A pipetting robot's lift stands in a tower that needs a casing, lowered over the mechanism from above. Heights count from the bench, other sizes from the centreline and rear face of the tower's upright plate, 72 mm wide and 10 mm thick. That face has M4 threads 24 mm to each side, at heights of 138 and 352 mm. The casing continues a collar at 116 mm, 91.2 mm wide, from 57.1 mm in front to 8.1 mm behind, and ends under a cap at 373.5 mm, 93 mm wide, from 58 mm in front to 9 mm behind. Bearing blocks 44 mm wide reach 50 mm forward. An arm's two legs, 42 mm across, travel through the front, where a fixed strip up to 43 mm wide also stands in the plane of the casing. It carries no working load, is wiped with soap or 70% alcohol, and 400 are made yearly.

I cast this casing in polyurethane and paint it, since 400 a year suits low-pressure tools. It is 257.5 mm tall, so draft matters: 0.5° would widen it by 4.5 mm over its height. At 0.2° it grows by 1.8 mm, which is just the difference between collar and cap. The wide end is at the top, and both core and casting draw that way. The dimples and screw holes lie across that draw, and the ribs and the edges of the front opening have no draft along it, so loose tool pieces must form them. Those for the dimples and holes pull out to the rear, and the one for the opening to the front, before the casting is drawn; those for the ribs come forward off them once the core is out.

Walls are 4 mm. The front is open by 44 mm over the full height, because the strip lies in the same plane and would otherwise stop the casing from being lowered. It leaves 1 mm beside each leg of the arm.

The rear wall stands 4 to 5 mm off the upright plate. Two ribs, 16 mm wide, fill that gap at the screws, so tightening them doesn't bend the wall. Four conical dimples take most of the height of the screw heads. Small 0.5 mm chamfers at both ends mark the joints.

CAD program (CadQuery, mm):

```python
"""Tower shell.

z is the height above the bench and x counts from the centreline, but y runs
backwards from the robot's front: the upright plate's rear face is at y = 242.
"""

from math import radians, tan
import cadquery as cq

WALL = 4
DRAFT = 0.5
CORNER = 6
RIM_Z = 12
COLLAR_Z = 116
CAP_Z = 373.5
FRONT_Y = 184
TOWER_Y = 251
TOWER_W = 93
TOWER_DRAFT = 0.2
TOWER_GAP = 44
DIMPLE_X, DIMPLE_Z, DIMPLE_D, DIMPLE_DEEP = 24, (138, 352), 22, 4
SPINE_Y = (232, 242)
SCREW_Y = 205
BEVEL = 0.5
BOTH = (-1, 1)

TOWER_HOLES = [(side * DIMPLE_X, z) for z in DIMPLE_Z for side in BOTH]


def tower_section(inset):
    return (
        cq.Sketch()
        .rect(TOWER_W - 2 * inset, TOWER_Y - FRONT_Y - 2 * inset)
        .vertices()
        .fillet(max(CORNER - inset, 1))
        .reset()
    )


def tower(inset):
    return (
        cq.Workplane("XY", origin=(0, (FRONT_Y + TOWER_Y) / 2, COLLAR_Z))
        .placeSketch(tower_section(inset))
        .extrude(CAP_Z - COLLAR_Z, taper=-TOWER_DRAFT)
    )


neck = (COLLAR_Z - RIM_Z) * tan(radians(DRAFT))
shell = tower(neck).faces("<Z or >Z").edges().chamfer(BEVEL).cut(tower(neck + WALL))

gap = cq.Workplane("XY", origin=(0, 0, COLLAR_Z)).box(
    TOWER_GAP, SCREW_Y, CAP_Z - COLLAR_Z, centered=(True, False, False)
)
shell = shell.cut(gap)

ribs = (
    cq.Workplane("XY", origin=(0, SPINE_Y[1], COLLAR_Z + 1))
    .pushPoints([(side * DIMPLE_X, 0) for side in BOTH])
    .box(
        16,
        TOWER_Y - 3 - SPINE_Y[1],
        DIMPLE_Z[1] + 12 - (COLLAR_Z + 1),
        centered=(True, False, False),
    )
)
shell = shell.union(ribs)

mouths = cq.Workplane("XZ", origin=(0, TOWER_Y, 0)).pushPoints(TOWER_HOLES)
dimple = cq.Solid.makeCone((DIMPLE_D + 1) / 2, 10 / 2, DIMPLE_DEEP)
shell = shell.cut(mouths.eachpoint(lambda place: dimple.moved(place), True))
shell = shell.cut(mouths.circle(5 / 2).extrude(10))

result = shell
```
